The idler wheel of a small toothed-belt drive in a clean-room wafer loader needs a fixed axle, standing in an M4 thread through a 6 mm plate whose underside slides on the base, so that nothing may project there. Measured up from the plate's top, two ball bearings with 4 mm bores and inner rings 5.6 mm across, already pressed into the wheel, sit at 3.5 to 7.5 mm and at 8.5 to 12.5 mm; below them the wheel has a 9 mm bore that starts at 0.5 mm, and a fixed roof lies at 16.5 mm. The belt pulls sideways at 6.5 mm with 54 N at rest and at most 2 × (27 + 24) = 102 N, the wheel turns at 147 rpm and must be removable, and 120 axles are needed a year.

Two bearings must sit at fixed heights on a short stud that takes 102 N sideways. I turn the pin from 303 bar, which needs no plating in a clean room.

The seat is 3.98 mm, a slip fit in the 4 mm bores. The pull always comes from one side and the inner rings stand still, so they need no press fit. A 5.4 mm shoulder ends at 3.5 mm and touches only the inner ring. The groove for an E-clip starts at 12.6 mm, which leaves 0.1 mm of end play.

An 8 mm collar, 1.5 mm high, bears on the plate inside the wheel's 9 mm bore and takes the tilt. Without it, the 3.1 mm relief above the thread would bend at 102 × 7.8 / 2.92 = 272 MPa, beyond the yield of soft 303. Two flats, 7 mm apart, let a spanner tighten it. The stud is 5.5 mm long and ends 0.5 mm inside the plate.

CAD program (FreeCAD, mm):

```python
"""Idler pin. Origin: the collar's underside, on the idler plate."""

import FreeCAD as App
import Part
from FreeCAD import Vector

RELIEF = {4: (3.1, 1.3), 14: (12.5, 2)}  # diameter and width of the groove behind an outside thread
EDGE = 0.3
BELT_Z = 8
PULLEY_FACE = 10
FLANGE_T = 1
PULLEY_H = PULLEY_FACE + 2 * FLANGE_T
PULLEY_Z = BELT_Z - PULLEY_H / 2
IDLER_PLATE_T = 6
IDLER_SUNK = 4.5
IDLER_PLATE_TOP = IDLER_PLATE_T - IDLER_SUNK
IDLER_SEAT_SUNK = 3  # the lower seat is so much deeper, and takes in the pin's collar
PIN_D, PIN_SHOULDER_D, PIN_STUD, PIN_TIP = 3.98, 5.4, 5.5, 2  # seat 4 f7
PIN_COLLAR_D, PIN_COLLAR_L, PIN_FLATS = 8, 1.5, 7
PIN_GROOVE_D, PIN_GROOVE_W, PIN_END_PLAY = 3.2, 0.65, 0.1
PIN_SEAT = (PULLEY_Z + IDLER_SEAT_SUNK - IDLER_PLATE_TOP, PULLEY_Z + PULLEY_H + PIN_END_PLAY - IDLER_PLATE_TOP)
SIDES = (-1, 1)


def slab(x, y, z):
    """A box between the limits x, y and z."""
    return Part.makeBox(abs(x[1] - x[0]), abs(y[1] - y[0]), abs(z[1] - z[0]), Vector(min(x), min(y), min(z)))


def span(width, middle=0):
    return middle - width / 2, middle + width / 2


def stud(d, length):
    """Profile of an outside thread under a shoulder at z = 0, from its chamfered tip to its relief."""
    root, width = RELIEF[d][0] / 2, RELIEF[d][1]
    return [(root, -length), (d / 2, d / 2 - root - length), (d / 2, -width), (root, -width), (root, 0)]


def turned(profile):
    """Revolves a profile of (radius, z) about z."""
    points = [Vector(r, 0, z) for r, z in profile]
    section = Part.Face(Part.makePolygon(points + points[:1]))
    return section.revolve(Vector(0, 0, 0), Vector(0, 0, 1), 360)


PIN_JOURNAL = [(PIN_COLLAR_D / 2, PIN_COLLAR_L), (PIN_SHOULDER_D / 2, PIN_COLLAR_L), (PIN_SHOULDER_D / 2, PIN_SEAT[0]), (PIN_D / 2, PIN_SEAT[0]),
               (PIN_D / 2, PIN_SEAT[1] + PIN_TIP - EDGE), (PIN_D / 2 - EDGE, PIN_SEAT[1] + PIN_TIP)]

pin = turned([(0, -PIN_STUD), *stud(4, PIN_STUD), (PIN_COLLAR_D / 2, 0), *PIN_JOURNAL, (0, PIN_SEAT[1] + PIN_TIP)])

# groove for a DIN 6799 clip
groove_top = PIN_SEAT[1] + PIN_GROOVE_W
pin = pin.cut(turned([(PIN_GROOVE_D / 2, PIN_SEAT[1]), (PIN_D, PIN_SEAT[1]), (PIN_D, groove_top), (PIN_GROOVE_D / 2, groove_top)]))

for s in SIDES:  # spanner flats
    pin = pin.cut(slab((s * PIN_FLATS / 2, s * PIN_COLLAR_D), span(PIN_COLLAR_D), (0, PIN_COLLAR_L)))

result = pin
Part.show(result)
```
